Outer side of a pool robot, over its driven track; 8,000 a year, in sun and chlorinated water. x from mid-length, z up, y outward from the centre plane.
- Two 10 mm roller axles at (±172, 39) end at y = 201 and must slip in; 190 N sideways each.
- Two 7.9 mm guide axles at (±55.5, 95), also to y = 201; 260 N each.
- Drive pulley at (0, 118). Track lugs pass 41 mm from its axis. Its teeth are 2.4 mm high, and at a stall the track tries to climb out.
- The frame offers slots 13.4 × 2.9 mm at (±98, 46) and (±85, 95), with upright screws at y = 157. Its face at the lower slots is at y = 167.5. The upper ones lie behind a cap, whose face is at y = 170 and which has 7.3 mm holes for pegs at (±58, 242).
- A drain flap, 1 mm thick, hangs against the frame's face on 4.2 mm pegs at (0, 52.5) and (±50, 52.5), and must be kept from slipping off them.
- A handle slider, 16.6 mm across with a 26 × 21 mm shoe behind, travels 48 mm each way at z = 217 and lifts with 135 N. A catch above it moves 18 mm down, against a 10 mm spring that stands at (0, 169), y = 176.5.
- Foam floats with 8.8 mm holes fit inside, two of the holes at (±106, 122) and three in line with the drain flap's pegs.

The axles set the shape: an arched pan stands out to y = 207.5 to house track and pulleys, while the tower above steps back to 191 for the handle. Walls are 2.5 mm, and five rubbing ribs reach 210 and keep scrapes off the pan's face.

Moulded bores would be tapered, so the axle seats are drilled in a jig: 10.1 mm for the rollers, 8 mm for the guides. All are blind, with ribs that stop the axle's end. Twelve ribs round each boss spread its load, and a net ties the posts to the rim.

A shroud covers 140 degrees round the drive pulley, 0.8 to 1 mm off the lugs. That is less than a tooth's height, so the track can't climb out there. Four posts run on as tongues into the frame, where upright screws hold them. The handle's slot is 17.2 mm wide, with a dished seat at each end, and walls beside it guide the catch. ASA suits the sun.

The model, in FreeCAD:

```python
"""Drive side plate.

Drawn with X along the robot, Y up (the brief's z) and Z outward from the centre plane (the brief's y).
Names such as ROLLER_Z and PLATE_Y keep the brief's letters.
"""

import math
import FreeCAD as App
import Part
from FreeCAD import Vector

WALL = 2.5
DRAFT = 0.6  # ribs, bores and deep cores
SHOW_DRAFT = 1  # polished outer faces
PLATE_SCREW = (4.8, 19, 9.1, 4, 3.8, 5.3)
SMALL_SCREW = (2.9, 9.5, 5.5, 2.4, 2.3, 3.2)
PILOT, CLEAR = 4, 5  # places of the two holes in those rows
TOOTH_PITCH = 7.4
PULLEY_TEETH = 27
PITCH_R = TOOTH_PITCH * PULLEY_TEETH / math.tau
BAND_OUT = 1.2
LUG_H = 8
TRACK_Y, TRACK_W = 172.5, 22
IDLE_TEETH = 120
ROLLER_X = (IDLE_TEETH - PULLEY_TEETH) * TOOTH_PITCH / 4
ROLLER_Z = 39
DRIVE_Z = 118
GUIDE_X = 55.5
GUIDE_Z = 95
IDLE_WHEELS = [(-ROLLER_X, ROLLER_Z, PITCH_R), (ROLLER_X, ROLLER_Z, PITCH_R)]
RING_IN, RING_OUT = TRACK_Y - 0.5, TRACK_Y + TRACK_W + 0.5
SHROUD_R, SHROUD_ARC = PITCH_R + BAND_OUT + LUG_H + 0.6, 140  # round the drive pulley, nearer to the lugs than a tooth is high
AXLE_D = 10
AXLE_SEAT = 185
AXLE_END = 201
STUB_JOURNAL_D = 7.9
GUIDE_SEAT = RING_OUT + 0.4
GUIDES = [(s * GUIDE_X, GUIDE_Z) for s in (-1, 1)]
SEAT_FIT, DRILL_POINT = 0.1, 118  # the seats of all axles are drilled in a jig, so much under size to grip or over size to slip on


def both_sides(half):
    """Corners (x, y, radius) of a symmetric outline, from those of its right half."""
    return half + [(-x, y, r) for x, y, r in half[::-1] if x]


CAP_Y = 170
ARCH_Z, ARCH_R, PAN_FOOT = -54, 222, 15
PAN = both_sides([(216.5, PAN_FOOT, 23), (0, ARCH_Z + 2 * ARCH_R, ARCH_R)])
SKIRT_Z = 86
TOWER_TOP = 260
TOWER = both_sides([(167.5, SKIRT_Z + 1, 0), (68, TOWER_TOP, 16)])
PLATE_IN, TOWER_Y, LIP_Y, PLATE_Y, RIB_Y = CAP_Y + 0.3, 191, 199.5, 207.5, 210
TOWER_EDGE_R, RIB_W = 11, 10
PIVOT_Z, SLOT_X, SLOT_W, SLOT_BACK = 217, 48, 17.2, 185
NOTCH_X = 17.5
NOTCH_FLOOR = 185.5
NOTCH_Z = 237
CATCH_TRAVEL, GATE_X, GATE_FOOT, SPRING_FOOT, SPRING_Y = 18, 31.2, PIVOT_Z - 14, 169, 176.5
CATCH_PIN, CATCH_PIN_D, CATCH_PIN_END = [(0, 233.5)], 5.6, PLATE_IN - 0.2  # a screw and washer on it keep the catch in its plate
CABLE_X = 62
CABLE_Z = 179
GROMMET_D = 16
LOW_POSTS = [(s * 98, 46.2) for s in (-1, 1)]
MID_POSTS = [(s * 85, GUIDE_Z) for s in (-1, 1)]
POST_H, TONGUE_W, TONGUE_T, TONGUE_END, TONGUE_HOLE = 14, 13, 2.6, 150.5, 157  # each post ends in a tongue that is screwed up to the frame
TOP_PEGS, PEG_D = [(s * 58, 242) for s in (-1, 1)], 6.8
FLOAT_PEGS, HOLLOW_PEG_D = [(s * 106, 122) for s in (-1, 1)], 8.8
SHOE_X, SHOE_Z = 13, 10.5  # half sizes of the slider's shoe behind the slot
FRAME_Y = CAP_Y - WALL
FRAME_TOP = 113
DRAIN_T = 1
DRAIN_PEGS, DRAIN_PEG_D = [(k * 50, 52.5) for k in (-1, 0, 1)], 4


def slope(height, draft=DRAFT):
    return abs(height) * math.tan(math.radians(draft))


def oblong(half_x, half_y, radius=0, x=0, y=0):
    return [(x + a * half_x, y + b * half_y, radius) for a, b in ((1, -1), (1, 1), (-1, 1), (-1, -1))]


def between(x0, x1, y0, y1, radius=0):
    return oblong(abs(x1 - x0) / 2, abs(y1 - y0) / 2, radius, (x0 + x1) / 2, (y0 + y1) / 2)


def outline(corners, inset=0):
    """The wire through corners (x, y, radius), listed anticlockwise, moved inward by inset."""
    points, rounds = [Vector(x, y, 0) for x, y, _ in corners], []
    for k, point in enumerate(points):
        into, out = (point - points[k - 1]).normalize(), (points[(k + 1) % len(points)] - point).normalize()
        turn = math.atan2(into.cross(out).z, into.dot(out))
        inward = Vector(-into.y - out.y, into.x + out.x, 0).normalize()
        corner = point + inward * (inset / math.cos(turn / 2))
        radius = corners[k][2] and math.copysign(corners[k][2], turn) - inset
        reach = radius * math.tan(turn / 2)
        rounds.append((corner - into * reach, corner + inward * (radius / math.cos(turn / 2) - radius), corner + out * reach))
    edges = []
    for (start, middle, end), following in zip(rounds, rounds[1:] + rounds[:1]):
        if (start - end).Length > 1e-6:
            edges.append(Part.Arc(start, middle, end).toShape())
        if (end - following[0]).Length > 1e-6:
            edges.append(Part.makeLine(end, following[0]))
    return Part.Wire(edges)


def tiers(corners, levels):
    """A solid through one outline at several (height, inset)."""
    return Part.makeLoft([outline(corners, inset).translated(Vector(0, 0, z)) for z, inset in levels], True, True)


def prism(corners, z0, z1, inset=0, draft=DRAFT):
    """An extrusion from z0 to z1 that narrows by the draft as it goes."""
    return tiers(corners, [(z0, inset), (z1, inset + slope(z1 - z0, draft))])


def posts(spots, d, z0, z1, draft=DRAFT):
    """Round bosses or holes, d across at z0, that narrow by the draft toward z1."""
    way = Vector(0, 0, math.copysign(1, z1 - z0))
    return [Part.makeCone(d / 2, d / 2 - slope(z1 - z0, draft), abs(z1 - z0), Vector(x, y, z0), way) for x, y in spots]


def bores(spots, d, z0, z1):
    return [Part.makeCylinder(d / 2, z1 - z0, Vector(x, y, z0)) for x, y in spots]


def turned(profile):
    """A profile of (radius, z) or (radius, z, corner radius), revolved about Z."""
    face = Part.Face(outline([(*point, 0)[:3] for point in profile]))
    return face.rotated(Vector(0, 0, 0), Vector(1, 0, 0), 90).revolve(Vector(0, 0, 0), Vector(0, 0, 1), 360)


def around(shape, count, start=0):
    return [shape.rotated(Vector(0, 0, 0), Vector(0, 0, 1), start + k * 360 / count) for k in range(count)]


def top_edges(body):
    return max(body.Faces, key=lambda face: face.CenterOfMass.z).Edges


def domed(body, radius):
    """The body with the edge of its top face rounded."""
    return body.makeFillet(radius, top_edges(body))


def beside(edge, offset):
    """A line or arc moved sideways by offset."""
    first, last = edge.ParameterRange
    points = []
    for u in (first, (first + last) / 2, last):
        along = edge.tangentAt(u)
        points.append(edge.valueAt(u) + Vector(along.y, -along.x, 0) * offset)
    if isinstance(edge.Curve, Part.Line):
        return Part.makeLine(points[0], points[2])
    return Part.Arc(*points).toShape()


def strip(path, half):
    """The face that reaches half to each side of a smooth path, with round ends."""
    edges = [beside(edge, s * half) for edge in path for s in (-1, 1)]
    for edge, u, way in ((path[0], path[0].FirstParameter, -1), (path[-1], path[-1].LastParameter, 1)):
        end, along = edge.valueAt(u), edge.tangentAt(u) * (half * way)
        across = Vector(along.y, -along.x, 0)
        edges.append(Part.Arc(end + across, end + along, end - across).toShape())
    return Part.Face(Part.Wire(Part.sortEdges(edges)[0]))


CENTRE = [(0, 0)]


def plate_body(wall):
    """The arched pan and the tower above it; with a wall, the room inside them."""
    start = PLATE_IN - bool(wall)
    pan = prism(PAN, start, PLATE_Y - wall, wall - 0.5, SHOW_DRAFT)
    body = pan.makeChamfer(1, top_edges(pan)) if wall else domed(pan, 4)
    body = body.fuse(domed(prism(TOWER, start, TOWER_Y - wall, wall, SHOW_DRAFT), TOWER_EDGE_R - wall))
    if not wall:
        cove = turned([(ARCH_R - 1, TOWER_Y - 1), (ARCH_R + 3.2, TOWER_Y - 1), (ARCH_R + 3.2, TOWER_Y), (ARCH_R + 0.15, TOWER_Y, 3), (ARCH_R + 0.07, TOWER_Y + 3.2), (ARCH_R - 1, TOWER_Y + 3.2)])
        body = body.fuse(cove.translated(Vector(0, ARCH_Z, 0)).common(prism(TOWER, TOWER_Y - 1, TOWER_Y + 4, TOWER_EDGE_R - 0.6, 45)))
        body = body.fuse(prism(TOWER, start, TOWER_Y - TOWER_EDGE_R, -1, 6).common(prism(between(-200, 200, SKIRT_Z + 1, SKIRT_Z + 5), start, TOWER_Y, draft=SHOW_DRAFT)))  # bead at the skirt
    return body


def rubbing_ribs(wall):
    """The five raised ribs of the pan; with a wall, the grooves that core them out."""
    width, inset = RIB_W - 2 * wall, 7
    on_arch = lambda x: Vector(x, ARCH_Z + math.sqrt((ARCH_R - inset) ** 2 - x * x), 0)
    corner, side, arch = outline(PAN, inset).Edges[:3]
    foot, shoulder = corner.valueAt(corner.FirstParameter), side.valueAt(side.LastParameter)
    centre, radius = arch.Curve.Center, arch.Curve.Radius
    on_edge = lambda y: Vector(centre.x + math.sqrt(radius ** 2 - (y - centre.y) ** 2), y, 0)
    paths = [
        [Part.makeLine(Vector(125, foot.y, 0), foot), corner, side, Part.Arc(shoulder, on_edge(72), on_edge(90)).toShape()],
        [Part.Arc(Vector(139, 88, 0), Vector(124, 66, 0), Vector(115, 41, 0)).toShape()],
        [Part.Arc(on_arch(-51), on_arch(0), on_arch(51)).toShape()],
    ]
    ribs = []
    for path in paths:
        shape = strip(path, width / 2).translated(Vector(0, 0, PLATE_Y - 3.5))
        ribs.append(domed(shape.extrude(Vector(0, 0, RIB_Y - wall - PLATE_Y + 3.5)), width / 2 - 0.4))
    return ribs + [rib.mirror(Vector(0, 0, 0), Vector(1, 0, 0)) for rib in ribs[:2]]


def skirt_opening():
    """Below the skirt the plate is open to the track and the pulleys."""
    return prism(between(-260, 260, -30, SKIRT_Z), PLATE_IN - 0.5, LIP_Y, draft=3)


def pivot_slot(z0, z1, wider=0):
    return prism(oblong(SLOT_X + SLOT_W / 2 + wider, SLOT_W / 2 + wider, SLOT_W / 2 + wider - 0.05, y=PIVOT_Z), z0, z1)


def catch_notch():
    return prism(between(-NOTCH_X - 0.3, NOTCH_X + 0.3, NOTCH_Z, TOWER_TOP + 30), TOWER_Y + 0.5, PLATE_IN - 0.5, draft=SHOW_DRAFT)


def axle_seats(drive):
    """Places, the height of the boss's end, and the diameter and depth of the drilled seat."""
    rollers = [(x, z) for x, z, _ in IDLE_WHEELS]
    if not drive:
        return [(rollers, AXLE_SEAT, AXLE_D - SEAT_FIT, AXLE_END - 0.3 - AXLE_SEAT)]
    return [(rollers, AXLE_SEAT, AXLE_D + SEAT_FIT, AXLE_END + 1 - AXLE_SEAT), (GUIDES, GUIDE_SEAT, STUB_JOURNAL_D + SEAT_FIT, AXLE_END + 1 - GUIDE_SEAT)]


def stiffeners(drive):
    """Ribs inside the pan: a star round each axle, and a net that ties the screw posts to the rim."""
    rib = lambda *ends: prism(between(*ends), RIB_Y, LIP_Y)
    half, post_x = 0.85, (LOW_POSTS[1][0] + MID_POSTS[1][0]) / 2
    star = posts(CENTRE, 11, RIB_Y, LIP_Y)[0].fuse(around(rib(5, 26, -half, half), 12))
    net = [rib(-220, 220, ROLLER_Z - half, ROLLER_Z + half), rib(-half, half, 0, DRIVE_Z + SHROUD_R + 1 if drive else 100)]
    for s in (-1, 1):
        net += [rib(s * post_x - half, s * post_x + half, 0, 160), rib(s * 62, s * 180, GUIDE_Z - half, GUIDE_Z + half)]
    return net + [star.translated(Vector(x, y, 0)) for spots, *_ in axle_seats(drive) for x, y in spots]


def screw_post(end):
    """An H section, whose flanges bear on cap or frame and whose web goes on as a tongue."""
    half, lead, root = TONGUE_W / 2, TONGUE_END + 1.5, PLATE_Y - WALL + 0.5
    flanges = [prism(oblong(1, POST_H / 2, x=s * (half - 0.9)), end, root, draft=-DRAFT) for s in (-1, 1)]
    tongue = tiers(oblong(half, TONGUE_T / 2), [(TONGUE_END, 0.8), (lead, slope(FRAME_Y - lead, 0.55)), (root, -slope(root - FRAME_Y, 0.55))])
    return tongue.fuse(flanges)


def shroud():
    """Keeps the track from climbing out of the drive pulley's teeth at a stall."""
    root, lean = RIB_Y, slope(RIB_Y - TRACK_Y)
    ring = turned([(SHROUD_R + lean, TRACK_Y + 2), (SHROUD_R + 1.8, TRACK_Y + 2), (SHROUD_R + 1.8 + lean, root), (SHROUD_R, root)])
    reach = 2 * SHROUD_R * math.tan(math.radians(SHROUD_ARC / 2))
    return ring.common(prism(both_sides([(0, 0, 0), (reach, 2 * SHROUD_R, 0)]), root, TRACK_Y)).translated(Vector(0, DRIVE_Z, 0))


drive = True
drilled = True

inside, tower_inside = PLATE_Y - WALL, TOWER_Y - WALL
seats, rail = [(s * SLOT_X, PIVOT_Z) for s in (-1, 1)], PIVOT_Z + SHOE_Z + 0.4
plate = plate_body(0).fuse(rubbing_ribs(0))
plate = plate.cut(plate_body(WALL).fuse(rubbing_ribs(WALL)).cut(stiffeners(drive) + [shroud()] * drive))
plate = plate.cut(skirt_opening())

# pivot slot with a dished seat at each end
plate = plate.fuse(pivot_slot(tower_inside + 0.5, SLOT_BACK, 2.4))
plate = plate.fuse(posts(seats, 39, tower_inside + 0.5, SLOT_BACK, 35))
plate = plate.fuse(prism(between(-NOTCH_X - WALL, NOTCH_X + WALL, rail, NOTCH_Z + 2), tower_inside + 0.5, NOTCH_FLOOR - WALL))
plate = plate.fuse(prism(between(-SLOT_X - SHOE_X, SLOT_X + SHOE_X, rail + 0.1, rail + 1.9), tower_inside + 0.5, SPRING_Y))  # guides the shoe
plate = plate.cut(posts(seats, 34.5, TOWER_Y + 0.2, SLOT_BACK + WALL, 35))
plate = plate.cut(pivot_slot(TOWER_Y + 1, SLOT_BACK - 0.2, 0.07))

# recess and notch for the catch; the notch's walls guide its button and, with their edges, its back plate
plate = plate.fuse([prism(between(s * (NOTCH_X - 0.4), s * (NOTCH_X + WALL), rail + 0.2, TOWER_TOP), tower_inside + 0.5, PLATE_IN + WALL + 0.25).common(plate_body(1)) for s in (-1, 1)])
plate = plate.fuse(posts(CATCH_PIN, CATCH_PIN_D, CATCH_PIN_END, NOTCH_FLOOR - 1, -DRAFT))
plate = plate.cut(posts(CATCH_PIN, SMALL_SCREW[PILOT], CATCH_PIN_END, NOTCH_FLOOR - WALL))
for foot, floor in ((PIVOT_Z, SLOT_BACK + WALL), (PIVOT_Z + 13.4, NOTCH_FLOOR)):
    plate = plate.cut(prism(between(-NOTCH_X - 0.3, NOTCH_X + 0.3, foot, NOTCH_Z + 5), TOWER_Y + 0.5, floor, draft=SHOW_DRAFT))
plate = plate.cut(catch_notch())
plate = plate.fuse(prism(between(-8, 8, SPRING_FOOT - 1.8, SPRING_FOOT + 0.1), tower_inside + 0.5, PLATE_IN))  # pocket of the spring
plate = plate.fuse([prism(oblong(0.9, 7.5, x=s * 6.6, y=SPRING_FOOT + 7), tower_inside + 0.5, PLATE_IN + 0.5) for s in (-1, 1)])
plate = plate.fuse(prism(oblong(0.8, 7.5, y=SPRING_FOOT + 7), tower_inside + 0.5, SPRING_Y + 5.5))
lowest, buttress = GATE_FOOT - CATCH_TRAVEL - 1, PIVOT_Z - SHOE_Z - 0.9
for s in (-1, 1):  # ways of the catch
    plate = plate.fuse(prism(between(s * (GATE_X - 4), s * (GATE_X - 2.4), lowest, PIVOT_Z - 10), tower_inside + 0.5, SLOT_BACK))
    plate = plate.fuse(prism(between(s * (GATE_X + 0.3), s * (GATE_X + 1.9), lowest, buttress), tower_inside + 0.5, SPRING_Y))
    plate = plate.fuse(prism(between(s * (GATE_X + 0.3), s * (SLOT_X + SHOE_X), buttress - 2, buttress), tower_inside + 0.5, SPRING_Y))  # takes the pivot's push on the gate
plate = plate.cut(posts([(0, 180)], 9, TOWER_Y + 0.1, TOWER_Y - 0.5, 30))

# screw posts, posts that keep the drain flap on its pegs, pegs for the floats, pegs that enter the cap, and axle bosses
plate = plate.fuse([screw_post(end).translated(Vector(x, y, 0)) for spots, end in ((LOW_POSTS, FRAME_Y), (MID_POSTS, CAP_Y)) for x, y in spots])
for spots, end in [(DRAIN_PEGS, FRAME_Y + DRAIN_T)] + [(FLOAT_PEGS, RING_IN + 3)] * drive:
    plate = plate.fuse(posts(spots, HOLLOW_PEG_D, inside + 0.5, end))
    plate = plate.cut(posts(spots, DRAIN_PEG_D + 0.8, end, inside))
plate = plate.fuse(posts(TOP_PEGS, 9.8, tower_inside + 0.5, CAP_Y) + posts(TOP_PEGS, PEG_D, CAP_Y, CAP_Y - WALL, 3))
plate = plate.cut(posts(TOP_PEGS, 4, CAP_Y - WALL, tower_inside))
for spots, end, d, depth in axle_seats(drive):
    plate = plate.fuse(posts(spots, round(d) + 6, inside + 0.5, end))
    plate = plate.cut(posts(spots, d - 0.3, end, inside) + posts(spots, d + 2.4, end, end + 1.5, 45))
    stop = prism(between(d / 2 - 1.7, d / 2 + 1, -0.8, 0.8), inside + 0.5, end + depth)  # three ribs, on which the axle's end stops
    plate = plate.fuse([rib.translated(Vector(x, y, 0)) for x, y in spots for rib in around(stop, 3, 90)])
    if drilled:
        plate = plate.cut(bores(spots, d, end, end + depth) + posts(spots, d, end + depth, end + depth + 2, DRILL_POINT / 2))
if drilled:
    plate = plate.cut([Part.makeCylinder(PLATE_SCREW[CLEAR] / 2, FRAME_TOP, Vector(x, 0, TONGUE_HOLE), Vector(0, 1, 0)) for x, _ in LOW_POSTS + MID_POSTS])
if not drive:
    plate = plate.cut(bores([(-CABLE_X, CABLE_Z)], GROMMET_D, tower_inside - 1, TOWER_Y + 1))

result = plate.removeSplitter()
Part.show(result)
```
